Inside a rover's wheel motor an aluminium rotor turns on a ball bearing and is held by a brake. This hub joins the three. Axial positions are from the wheel's middle plane, in mm.

- Bearing: 52 outside, 20.6 wide, from −26 to −5.4. Its outer ring must stay tight from 20 to 80 °C and be held both ways.
- Rotor: flat face at +2, with a spigot 51.9 across that reaches to −5.3. Three M4 screws on a 76 circle pass through into a gear beyond; their heads are on the hub's side.
- Brake disc: bought, steel, for a hexagon 57 across flats. It floats between −10 and −7 and is put on from the −z end.
- The brake's body has a bore of 64.
- Brake torque: 16 N m, with shocks.
- 80 a year.

Heat settles the material. An aluminium seat would grow 11 × 10⁻⁶ × 52 × 60 = 0.034 mm more than the bearing, which is more than a press fit of 0.02 mm. C45 steel grows with it, and its hexagon also stands the knocks of a steel disc.

The hub is turned, so bearing seat and rotor seat share one chucking. A lip 2 mm thick holds the bearing at the back. The seat runs on to the front face, where the rotor's spigot enters it, centres the hub and shuts the bearing in.

The hexagon is milled on a 62 mm collar, which passes the brake's bore with 1 mm all round. It runs from −15 to −3 mm, so the disc can float. Behind it the outside is 56.5 mm, so the disc slides on. A flange 86 mm across and 2.5 mm thick takes the three screws. Zinc plating protects it.

CAD program (build123d, mm):

```python
"""Brake hub. Of steel: it keeps its grip on the rotor's bearing when hot, and its hexagon takes the brake's disc. The screws of the gear beyond (the sun gear) hold it on the rotor (the bell)."""

import math
from build123d import *

CLEAR = {3: 3.4, 4: 4.5, 5: 5.5, 6: 6.6, 8: 9, 10: 11}  # clearance holes
TIGHT = 0.02
ROTOR_BEARING = (25, 52, 20.6)
BELL_SEAT_R = (ROTOR_BEARING[1] - TIGHT) / 2
SUN_PCD = 76
BELL_HUB = 62
BELL_FLATS = 57
BELL_FLATS_Z = (-15, -3)
BELL_BEARING_Z, BELL_WEB_Z, BRAKE_HUB_Z, BRAKE_HUB_FLANGE = (-26, -5.4), (2, 7), -28, (86, 2.5)
BRAKE_HUB_FACE = BELL_WEB_Z[0] - BRAKE_HUB_FLANGE[1]
BRAKE_HUB = [(23, BRAKE_HUB_Z, 0.3), (BELL_FLATS / 2 - 0.25, BRAKE_HUB_Z, 0.5), (BELL_FLATS / 2 - 0.25, BELL_FLATS_Z[0]), (BELL_HUB / 2, BELL_FLATS_Z[0] + 3), (BELL_HUB / 2, BRAKE_HUB_FACE),
             (BRAKE_HUB_FLANGE[0] / 2, BRAKE_HUB_FACE, 0.3), (BRAKE_HUB_FLANGE[0] / 2, BELL_WEB_Z[0], 0.3), (BELL_SEAT_R, BELL_WEB_Z[0], 0.5), (BELL_SEAT_R, BELL_BEARING_Z[0]), (23, BELL_BEARING_Z[0])]
ON = (Align.CENTER, Align.CENTER, Align.MIN)
CUT = Mode.SUBTRACT


def polar(radius, angle, centre=(0, 0)):
    return centre[0] + radius * math.cos(math.radians(angle)), centre[1] + radius * math.sin(math.radians(angle))


def circle_of(d, count, start=0):
    return [polar(d / 2, start + 360 * i / count) for i in range(count)]


def broken(profile):
    """A turned profile with its chamfers as corners of their own."""
    out = []
    for before, corner, after in zip([profile[-1], *profile], profile, [*profile[1:], profile[0]]):
        for other in (before, after) if len(corner) > 2 else (corner,):
            share = corner[2] / math.dist(corner[:2], other[:2]) if len(corner) > 2 else 0
            out.append(tuple(a + share * (b - a) for a, b in zip(corner[:2], other[:2])))
    return out


def outline(corners, plane=Plane.XY):
    """A sketch through the corners, rounded where they have a radius."""
    area = sum(a[0] * b[1] - a[1] * b[0] for a, b in zip(corners, [*corners[1:], corners[0]]))
    with BuildSketch(plane, mode=Mode.PRIVATE) as sketch:
        Polygon(*[c[:2] for c in (corners if area > 0 else corners[::-1])], align=None)
        for c in corners:
            if len(c) > 2:
                fillet(sketch.vertices().sort_by_distance((c[0], c[1], 0))[0], c[2])
    return sketch.sketch


def turn(profile, mode=Mode.ADD):
    revolve(outline(broken(profile), Plane.XZ), Axis.Z, mode=mode)


def disc(d, z0, z1, at=((0, 0),), mode=Mode.ADD, plane=Plane.XY):
    with Locations(*[plane.location * Pos(x, y, min(z0, z1)) for x, y in at]):
        Cylinder(d / 2, abs(z1 - z0), align=ON, mode=mode)


def drill(d, z0, z1, at=((0, 0),), plane=Plane.XY):
    disc(d, z0, z1, at, CUT, plane)


def block(w, h, z0, z1, at=((0, 0),), r=0, mode=Mode.ADD, plane=Plane.XY):
    with BuildSketch(plane.offset(min(z0, z1)), mode=Mode.PRIVATE) as sketch:
        with Locations(*at):
            RectangleRounded(w, h, r) if r else Rectangle(w, h)
    extrude(sketch.sketch, abs(z1 - z0), dir=plane.z_dir, mode=mode)


def cut_flats(across, d, z0, z1, count=2):
    for i in range(count):
        block(d, d - across, z0, z1, [(0, d / 2)], mode=CUT, plane=Plane.XY.rotated((0, 0, 360 * i / count)))


with BuildPart() as hub:
    turn(BRAKE_HUB)
    cut_flats(BELL_FLATS, BELL_HUB, *BELL_FLATS_Z, 6)
    drill(CLEAR[4], BRAKE_HUB_FACE, BELL_WEB_Z[0], circle_of(SUN_PCD, 3))

result = hub.part
```
